800 a year, four per quadcopter, and the same piece must serve all four corners. It holds one motor out from the body.

Measure from the motor axis, inward along the arm. Two plates, 10 mm apart, clamp the arm from 64 mm inward with ears 10 mm wide. Two vertical M3 screws pass at 69.5 and 89.5 mm. There is room for the root up to 100 mm.

The motor, about 28 mm across, stands on top with a soft skin of 1.6 mm under it. Its M3 holes lie at 45° to the arm on circles of 16 to 19 mm, and its shaft end needs an 8 mm hole. M3 x 8 screws come from below and need at least 3 mm of thread in the motor. Their heads are 5.7 mm across.

Thrust is 15 N upward. Mass limit 20 g. Carbon fibre can't be cut here.

The clamped root sets the section at 10 x 10 mm. Thrust puts 15 x 69.5 = 1040 N mm on the outer screw hole, where 6.8 mm of width is left: 9 MPa. Phenolic laminate breaks near 100 MPa, and the arm weighs about 17.5 g; in aluminium it would be about 34 g.

The motor end widens to an egg-shaped pad, 28.4 mm across, blended into the beam with 12 mm radii. An 8 mm screw can't pass 10 mm of laminate, so a pocket 20 mm square is cut 7 mm deep from below. It leaves a 3 mm floor and 3.4 mm of thread in the motor, and the screw heads fit inside it. Four slots cover the range of hole circles.

The arm is routed underside up, fibres along the beam, so pocket, slots and bolt holes come from one set-up. The shape is symmetrical about its length and fits left or right.

The model, in build123d:

```python
"""Arm."""

import math
from build123d import *

M3_CLEAR = 3.2
EDGE_BREAK = 0.3
ARM_T = 10
ARM_W = 10
ARM_L = 95
CORNER_R = 0.6
ARM_BOLTS = (69.5, 89.5)
PAD_SIDE_R, PAD_SIDE_X, PAD_SIDE_Y, PAD_TIP_R = 18.5, 1, -4.3, 8
PAD_FLANK, PAD_NECK_R = 33, 12
MOTOR_PCD, SHAFT_HOLE = (16, 19), 8  # M3 motor face of 2207 to 2506 outrunners
PAD_POCKET, PAD_POCKET_R, PAD_FLOOR = 20, 3.3, 3  # room for the motor screws' heads


def polar(radius, angle):
    return Vector(radius, 0).rotate(Axis.Z, angle)


def pad_sketch(grow=0):
    """The egg-shaped motor pad with its two flanks, grown all round."""
    side, side_r, reach = Vector(PAD_SIDE_X, PAD_SIDE_Y), PAD_SIDE_R + grow, PAD_SIDE_R - PAD_TIP_R
    blend = math.degrees(math.asin(-PAD_SIDE_Y / reach))
    tip = side + polar(reach, blend)
    shoulder = side + polar(side_r, 90 + PAD_FLANK)
    root = shoulder - polar(shoulder.Y / math.sin(math.radians(PAD_FLANK)), PAD_FLANK)
    with BuildSketch(mode=Mode.PRIVATE) as pad:
        with BuildLine():
            CenterArc(side, side_r, blend, 90 + PAD_FLANK - blend)
            Line(shoulder, root)
            mirror(about=Plane.XZ)
            CenterArc(tip, PAD_TIP_R + grow, -blend, 2 * blend)
        make_face()
    return pad.sketch


def motor_face_sketch():
    """The shaft hole and four slots for the motor's screws."""
    small, large = MOTOR_PCD
    with BuildSketch(mode=Mode.PRIVATE) as face:
        Circle(SHAFT_HOLE / 2)
        with PolarLocations((small + large) / 4, 4, start_angle=45):
            SlotCenterToCenter((large - small) / 2, M3_CLEAR)
    return face.sketch


with BuildPart() as arm:
    with BuildSketch() as outline:
        add(pad_sketch())
        Rectangle(ARM_L, ARM_W, align=(Align.MAX, Align.CENTER))
        fillet(outline.vertices().group_by(Axis.X)[1], PAD_NECK_R)
        fillet(outline.vertices().group_by(Axis.X)[0], CORNER_R)
    extrude(amount=ARM_T)
    with BuildSketch():
        RectangleRounded(PAD_POCKET, PAD_POCKET, PAD_POCKET_R)
    extrude(amount=ARM_T - PAD_FLOOR, mode=Mode.SUBTRACT)
    with BuildSketch():
        add(motor_face_sketch())
        with Locations(*[(-back, 0) for back in ARM_BOLTS]):
            Circle(M3_CLEAR / 2)
    extrude(amount=ARM_T, mode=Mode.SUBTRACT)
    underside, *_, top = arm.faces().sort_by(Axis.Z)
    chamfer(underside.edges() + top.outer_wire().edges(), EDGE_BREAK)

result = arm.part
```
